- A robot's drive rod hangs on one spherical roller bearing in each eye. These let it roll about its own length until it rubs on the clevis. Limit that roll to well under half a degree without taking the bearings' load.
- Place: one piece in each mouth of both eyes, four a robot, 2,400 a year.
- Distances count along the pin from the bearing's middle.
- Eye: a 71.97 mm bore, free from 16.5 mm to the eye's face at 21 mm.
- Clevis wall: at 24 mm.
- Pin: steel, 43.96 mm across.
- Motion: the rod swings to and fro on the pin by up to 130°. Contact is light and now and then, with hardly any grease.

Light, dry rubbing on a steel pin suits phosphor bronze, turned from tube in one chucking so that bore and outside run true.

The bore decides the function. It is turned to 44.2 mm, and the press fit in the iron eye, 102 mm across, closes it by about 0.035 mm. That leaves 0.10 mm round the pin, so in normal running the ring doesn't touch and the roller bearing carries everything. When the rod rolls, the ring's outer edge, about 21.5 mm from the bearing's middle, meets the pin after 0.10 / 21.5, or about 0.3°.

The outside is 72.04 mm, 0.07 mm over the eye's bore, so the ring stays in by its press fit. It is 5.5 mm wide: 4.5 mm sit in the eye and 1 mm stands out, which still leaves 2 mm to the clevis wall. Chamfers of 0.5 mm on all edges help pressing in and let the pin enter.

The part in CadQuery (millimetres):

```python
"""Guide ring. Its inner face is z = 0, 16.5 mm from the bearing's middle, and z runs out of the eye."""

import cadquery as cq

PLAY = 0.04  # added to the bearing's outside diameter, for the ring's press fit
ROD_BEARING_OUTSIDE = 72
GUIDE_BORE, GUIDE_WIDTH = 44.2, 5.5  # a ring in each mouth of an eye meets the pin when the rod has rolled about 0.3 degrees

result = (
    cq.Workplane("XY")
    .circle((ROD_BEARING_OUTSIDE + PLAY) / 2)
    .circle(GUIDE_BORE / 2)
    .extrude(GUIDE_WIDTH)
    .faces("<Z or >Z")
    .edges()
    .chamfer(0.5)
)
```
